Body of a small classroom robot, 3,000 a year; everything hangs on it. Datum: centre of its underside, y rearward, z up.

- Gearmotors bolt inside both sides, faces at x ±45.5: 7 mm collar at y 22, z 15; ahead of it a 4 mm pip at 11.2, two M3 screws at 20.5 (17.5 apart) and a 4.4 mm strap hook at 31. Wheel hubs start at x ±48.3.
- On top, at z 35.5, pillars with M3 studs: (±32, -23.5), (±25.5, 60.5), (±12.75, -37), (±12.75, -56).
- A servo, 12 x 22.6, ends 0.1 above the top at y -46.5; its lead drops in at the front.
- Plugs 16 mm wide come up near y 21.
- A floor closes it from below with M3 screws at (±24, ±60.5). Caster screw heads, 4.2 wide, stand on that floor at (±8, ±60).

A hand presses with 30 N. Pupils bolt on extras. We can't weld. The front should look friendly.

The hubs leave 2.8 mm outside the motor faces, so a 2 mm wall fits with 0.8 to spare. It is one blank of aluminium 5052-H32, laser-cut and bent six times, which needs no tool of its own. The corners stay open, so there is no weld.

Both end walls fold inward into 13 mm lips that take the floor's screws. Two millimetres give M3 four turns of thread. Several of these holes end only 2 mm from a bend and would distort if cut flat, so all twelve are drilled and tapped after bending. Notches 5.5 mm wide in the lips clear the caster screws.

In the top, a 13 x 23.6 mm window clears the servo by 0.5 mm all round, with a notch in front for its lead. A 22 x 36 mm slot passes the plugs. The front wall has a smiling face cut through it. Six 3.4 mm holes in the rear wall, four near the front of the top and one in each side are meant for the pupils' extras; two more lie at the top's rear edge, only 1.8 mm from the bend, so they too are drilled after bending. All fourteen are as wide as the motor screws' holes: 3 mm would leave an M3 bolt no play, and many would bind.

CAD program (CadQuery, mm):

```python
"""Shell."""

import math

import cadquery as cq

WHEEL_D = 65
AXLE_Y = 22
AXLE_Z = WHEEL_D / 2
CASTER_Y = 60
CASTER_H = 15
CASTER_EAR_X = 8
CASTER_LIFT = 0.5  # keeps the load on the tyres; drawn unstretched, they add 0.5 to it once fitted
SHEET, BEND_R = 2, 2
BOX_W, BOX_L, SHELL_H = 95, 136, 35.5
LIP = 13  # the end walls fold in, and are tapped M3 for the base's screws
BASE_Z = CASTER_H + CASTER_LIFT
SHELL_Z = BASE_Z + SHEET
OUTER_R = BEND_R + SHEET
M3 = 3
M3_CLEAR = 3.4
SPARE_D = M3_CLEAR  # the pupils' extras bolt on with M3
SMILE_Z, SMILE_R, SMILE_W, SMILE_ARC = 21, 13, 1.6, 148
SMILE_EYE_X, SMILE_EYE_D, NOSE_D, NOSE_DROP = 9, 5, 8, 4
BROW_R, BROW_W, BROW_ARC = 6.2, 1.5, 80
REAR_GRID, REAR_GRID_Z = (8, 16), 17
SIDE_HOLE = (-42.5, 13)
FRONT_SPARES = [(x, y) for y in (-52, -41) for x in (-30, 30)]
REAR_SPARES = [(x, 60.5) for x in (-14.5, 14.5)]
BASE_SCREWS = [(x, y) for y in (-60.5, 60.5) for x in (-24, 24)]
CASTER_HEAD_ROOM = 5.5  # notches in the lips clear the casters' screws
CABLE_SLOT, CABLE_SLOT_Y = (22, 36, 6), 21  # under the driver board
SERVO_WINDOW, LEAD_NOTCH = (13, 23.6), (5, 3.6)  # the servo hangs clear of the deck, and its lead passes
MOTOR_HOLE_X = 20.5
MOTOR_HOLE_PITCH = 17.5
PIP_X = 11.2
HOOK_X = 31
HOOK_SLOT, SHAFT_HOLE, PIP_HOLE = (8.5, 5.2), 8, 4.4
BOARD_SCREWS = [(side * x, y) for x, y in ((32, -23.5), (25.5, 60.5)) for side in (-1, 1)]
SERVO_Y = -46.5
PLATE_SCREWS = (25.5, 19)
SERVO_PILLARS = [(i * PLATE_SCREWS[0] / 2, SERVO_Y + k * PLATE_SCREWS[1] / 2) for k in (-1, 1) for i in (-1, 1)]


def row(count, pitch):
    return [(k - (count - 1) / 2) * pitch for k in range(count)]


def rounded_rect(width, height, radius):
    return cq.Sketch().rect(width, height).vertices().fillet(radius)


def folded_ring(plane, width, height, half_length):
    outer = cq.Workplane(plane).placeSketch(rounded_rect(width, height, OUTER_R)).extrude(half_length, both=True)
    inner = (
        cq.Workplane(plane)
        .placeSketch(rounded_rect(width - 2 * SHEET, height - 2 * SHEET, BEND_R))
        .extrude(half_length, both=True)
    )
    return outer.cut(inner)


def arc_slot(workplane, centre, radius, middle, spread, width):
    def at(r, degrees, along=0):
        a = math.radians(degrees)
        return (
            centre[0] + r * math.cos(a) - along * math.sin(a),
            centre[1] + r * math.sin(a) + along * math.cos(a),
        )

    start, end = middle - spread / 2, middle + spread / 2
    inner, outer = radius - width / 2, radius + width / 2
    return (
        workplane.moveTo(*at(outer, start))
        .threePointArc(at(outer, middle), at(outer, end))
        .threePointArc(at(radius, end, width / 2), at(inner, end))
        .threePointArc(at(inner, middle), at(inner, start))
        .threePointArc(at(radius, start, -width / 2), at(outer, start))
        .close()
    )


def smiley():
    """Cut through the front wall; the second coordinate is the height above the lips' underside."""
    cuts = (
        cq.Workplane("XZ", origin=(0, -BOX_L / 2, 0))
        .pushPoints([(0, SMILE_Z - NOSE_DROP)])
        .circle(NOSE_D / 2)
        .pushPoints([(-SMILE_EYE_X, SMILE_Z), (SMILE_EYE_X, SMILE_Z)])
        .circle(SMILE_EYE_D / 2)
    )
    cuts = arc_slot(cuts, (0, SMILE_Z), SMILE_R, -90, SMILE_ARC, SMILE_W)
    for x in (-SMILE_EYE_X, SMILE_EYE_X):
        cuts = arc_slot(cuts, (x, SMILE_Z), BROW_R, 90, BROW_ARC, BROW_W)
    return cuts.extrude(-SHEET)


def rear_holes():
    return (
        cq.Workplane("XZ", origin=(0, BOX_L / 2, REAR_GRID_Z))
        .rarray(*REAR_GRID, 3, 2)
        .circle(SPARE_D / 2)
        .extrude(SHEET)
    )


def side_holes():
    """The TT gearmotor's mounting pattern (shaft, pip, two screws, strap hook) and one spare hole."""
    axle_z = AXLE_Z - SHELL_Z
    return (
        cq.Workplane("YZ")
        .pushPoints([(AXLE_Y, axle_z)])
        .circle(SHAFT_HOLE / 2)
        .pushPoints([(AXLE_Y - PIP_X, axle_z)])
        .circle(PIP_HOLE / 2)
        .pushPoints([(AXLE_Y - MOTOR_HOLE_X, axle_z + z) for z in row(2, MOTOR_HOLE_PITCH)])
        .circle(M3_CLEAR / 2)
        .pushPoints([(AXLE_Y - HOOK_X, axle_z)])
        .slot2D(*HOOK_SLOT)
        .pushPoints([SIDE_HOLE])
        .circle(SPARE_D / 2)
        .extrude(BOX_W / 2, both=True)
    )


def deck_holes():
    return (
        cq.Workplane("XY", origin=(0, 0, SHELL_H))
        .pushPoints(FRONT_SPARES)
        .circle(SPARE_D / 2)
        .extrude(-SHEET)
        .pushPoints([(0, CABLE_SLOT_Y)])
        .placeSketch(rounded_rect(*CABLE_SLOT))
        .extrude(-SHEET)
        .pushPoints([(0, SERVO_Y)])
        .placeSketch(rounded_rect(*SERVO_WINDOW, 1))
        .extrude(-SHEET)
        .pushPoints([(0, SERVO_Y - SERVO_WINDOW[1] / 2)])
        .placeSketch(rounded_rect(LEAD_NOTCH[0], 2 * LEAD_NOTCH[1], 0.8))
        .extrude(-SHEET)
    )


def lip_notches():
    return (
        cq.Workplane("XY")
        .rarray(2 * CASTER_EAR_X, BOX_L - 2 * LIP, 2, 2)
        .slot2D(2 * (CASTER_Y - BOX_L / 2 + LIP) + CASTER_HEAD_ROOM, CASTER_HEAD_ROOM, 90)
        .extrude(SHEET)
    )


# deck and side walls
deck = folded_ring("XZ", BOX_W, 2 * SHELL_H, BOX_L / 2 - OUTER_R).cut(
    cq.Workplane("XY").box(BOX_W, BOX_L, SHELL_H).translate((0, 0, -SHELL_H / 2))
)
# end walls and their lips
ends = (
    folded_ring("YZ", BOX_L, SHELL_H, BOX_W / 2 - OUTER_R)
    .translate((0, 0, SHELL_H / 2))
    .cut(cq.Workplane("XY").box(BOX_W, BOX_L - 2 * LIP, 2 * SHEET))
)

deck_top = cq.Workplane("XY", origin=(0, 0, SHELL_H))
lip_top = cq.Workplane("XY", origin=(0, 0, SHEET))

shell = (
    deck.union(ends)
    .cut(smiley())
    .cut(rear_holes())
    .cut(side_holes())
    .cut(deck_holes())
    .cut(lip_notches())
    .copyWorkplane(deck_top)
    .pushPoints(BOARD_SCREWS + SERVO_PILLARS)
    .hole(M3, SHEET)  # tapped for the pillars' studs
    .copyWorkplane(deck_top)
    .pushPoints(REAR_SPARES)
    .hole(SPARE_D, SHEET)
    .copyWorkplane(lip_top)
    .pushPoints(BASE_SCREWS)
    .hole(M3, SHEET)
)

result = shell
```
